Under the cap on a robot's upright wrist actuator we need a part that keeps two plugs from backing out and closes the actuator's rear down to the shelf it stands on, on both sides of the lead; 300 a year, indoors. Measured from the actuator's axis and down from its top, the case is 56 mm across, the cap ends 9 mm down, and the shelf is 41.5 down; the angled plugs stand in front and behind, 14 mm wide and reaching 34 mm out, with boots that end 19 down. The cap offers two pegs, 2.2 mm thick and 3 long, 30.2 behind the axis and 9.6 to each side, and takes two 2.2 mm tapping screws from below at the same places in front, and a grommet's lip on the shelf begins 32 mm behind the axis.

The plugs can only leave outward, so the ring closes that way: its ears reach 38 mm out, and their inner wall stands 0.2 mm beyond the plugs. The rest is a 3.3 mm wall round the case, 63 mm across, which stays 0.5 mm clear of the grommet's lip.

From 17 mm down, only two wings go on, behind the case and on either side of the lead. They stop 0.3 mm above the shelf, so the ring seats on the cap and not on its feet. Holes of 2.4 mm take the pegs behind and the screws in front; with the pegs in place, two screws are enough. It is printed in ABS on its joint face with the wings upward, so the face that shows at the seam is flat.

CAD program (OpenSCAD, mm):

```openscad
// J5 ring.

$fn = 192;
eps = 0.01;

LEAD_IN = 0.3;
PRINT_GAP = 0.2;
SMALL_D = 56;  // small actuator
SMALL_LENGTH = 45;
SOCKET_W = 14;
PLUG_HEAD = 6;
SHELF_Z = 38.5;
SHELF_T = 8;
J5_FACE = 43;
RING_D = 63;
CAP_SEAM = -9;
CAP_SKIRT = 17;
WING_X = 15;
SEAM_BREAK = 0.3;
CAP_EAR_R = 38;
CAP_EAR_ROOT = 25;
CAP_EAR_TIP = 19;
CAP_EAR_CROWN = 1.2;
CAP_EAR_FILLET = 2;
CAP_SCREW = [30.2, 9.6];
CAP_PEG = [2.2, 3];
RING_HOLE = 2.4;

PLUG_ROOM = SOCKET_W / 2 + PRINT_GAP;
PLUG_REACH = SMALL_D / 2 + PLUG_HEAD + PRINT_GAP;
foot = SHELF_Z + SHELF_T + LEAD_IN - J5_FACE - SMALL_LENGTH;
root = sqrt(pow(RING_D, 2) - pow(CAP_EAR_ROOT, 2)) / 2;

function heading(a, b) = atan2(b.y - a.y, b.x - a.x);

// The arc of radius r that rounds corner b on the way from a to c.
function rounded(a, b, c, r, steps = 24) =
    let (
        start = heading(a, b),
        turn = (heading(b, c) - start + 360) % 360,
        mid = start + turn / 2 + 90,
        centre = [b.x, b.y] + r / cos(turn / 2) * [cos(mid), sin(mid)]
    )
    [for (i = [0:steps])
        let (t = start - 90 + turn * i / steps)
        centre + r * [cos(t), sin(t)]];

// An anticlockwise outline through corners [x, y, r]; r = 0 stays sharp.
function contour(nodes) =
    let (n = len(nodes))
    [for (i = [0:n - 1])
        let (b = nodes[i])
        for (p = b[2] > 0
                ? rounded(nodes[(i + n - 1) % n], b, nodes[(i + 1) % n], b[2])
                : [[b.x, b.y]])
            p];

// Nodes followed by their mirror image across "x" or "y".
function mirrored(nodes, axis) =
    concat(nodes, [for (i = [len(nodes) - 1:-1:0])
        let (n = nodes[i])
        axis == "x" ? [n.x, -n.y, n[2]] : [-n.x, n.y, n[2]]]);

module block(x0, x1, y0, y1, z0, z1) {
    translate([x0, y0, z0]) cube([x1 - x0, y1 - y0, z1 - z0]);
}

module disc(d, z0, z1) {
    translate([0, 0, z0]) cylinder(d = d, h = z1 - z0);
}

module ears() {
    polygon(contour(mirrored(mirrored([
        [root, -CAP_EAR_ROOT / 2, 0],
        [CAP_EAR_R - CAP_EAR_CROWN, -CAP_EAR_TIP / 2, 4],
        [CAP_EAR_R, -3, 20]
    ], "x"), "y")));
}

// Fills the corner between the ring and the flank of an ear.
module ear_fillet(h) {
    r = CAP_EAR_FILLET;
    a = heading([root, -CAP_EAR_ROOT / 2],
                [CAP_EAR_R - CAP_EAR_CROWN, -CAP_EAR_TIP / 2]);
    along = [cos(a), sin(a)];
    out = [sin(a), -cos(a)];
    off = [root, -CAP_EAR_ROOT / 2] * out + r;
    reach = RING_D / 2 + r;
    centre = off * out + sqrt(reach * reach - off * off) * along;
    leg = 5;

    difference() {
        linear_extrude(h)
            polygon([centre, centre - leg * centre / reach, centre - leg * out]);
        translate([centre.x, centre.y, -eps])
            cylinder(r = r, h = h + 2 * eps);
        translate([centre.x, centre.y, h - SEAM_BREAK])
            cylinder(r1 = r, r2 = r + SEAM_BREAK + eps, h = SEAM_BREAK + eps);
    }
}

// Cap outline with a tapered and crowned ear over each plug, its top edge broken.
module cap_plate(h) {
    cylinder(d = RING_D, h = h - SEAM_BREAK);
    translate([0, 0, h - SEAM_BREAK - eps])
        cylinder(d = RING_D, h = eps);
    translate([0, 0, h - SEAM_BREAK])
        cylinder(d1 = RING_D, d2 = RING_D - 2 * SEAM_BREAK, h = SEAM_BREAK);

    hull() {
        linear_extrude(h - SEAM_BREAK) ears();
        linear_extrude(h) offset(delta = -SEAM_BREAK) ears();
    }

    for (mx = [0, 1], my = [0, 1])
        mirror([mx, 0, 0]) mirror([0, my, 0]) ear_fillet(h);
}

// under the cap, with two wings that reach down the actuator's rear to the shelf
difference() {
    union() {
        translate([0, 0, -CAP_SKIRT]) cap_plate(CAP_SKIRT + CAP_SEAM);
        disc(RING_D, foot, -CAP_SKIRT + eps);
    }

    rotate([90, 0, 0])
        linear_extrude(2 * RING_D, center = true)
            polygon(contour([
                [-RING_D, foot - 1, 0],
                [WING_X + 3, foot - 1, 0],
                [WING_X + 3, foot, 0],
                [WING_X, -CAP_SKIRT, 9],
                [-RING_D, -CAP_SKIRT, 0]
            ]));

    disc(SMALL_D + 2 * PRINT_GAP, foot - 1, CAP_SEAM + 1);
    block(-PLUG_REACH, PLUG_REACH, -PLUG_ROOM, PLUG_ROOM, foot - 1, CAP_SEAM + 1);

    for (way = [-1, 1]) {
        translate([-CAP_SCREW[0], way * CAP_SCREW[1], 0])
            disc(RING_HOLE, -CAP_SKIRT - 1, CAP_SEAM + 1);
        translate([CAP_SCREW[0], way * CAP_SCREW[1], 0])
            disc(RING_HOLE, CAP_SEAM - CAP_PEG[1] - 0.6, CAP_SEAM + 1);
    }
}
```
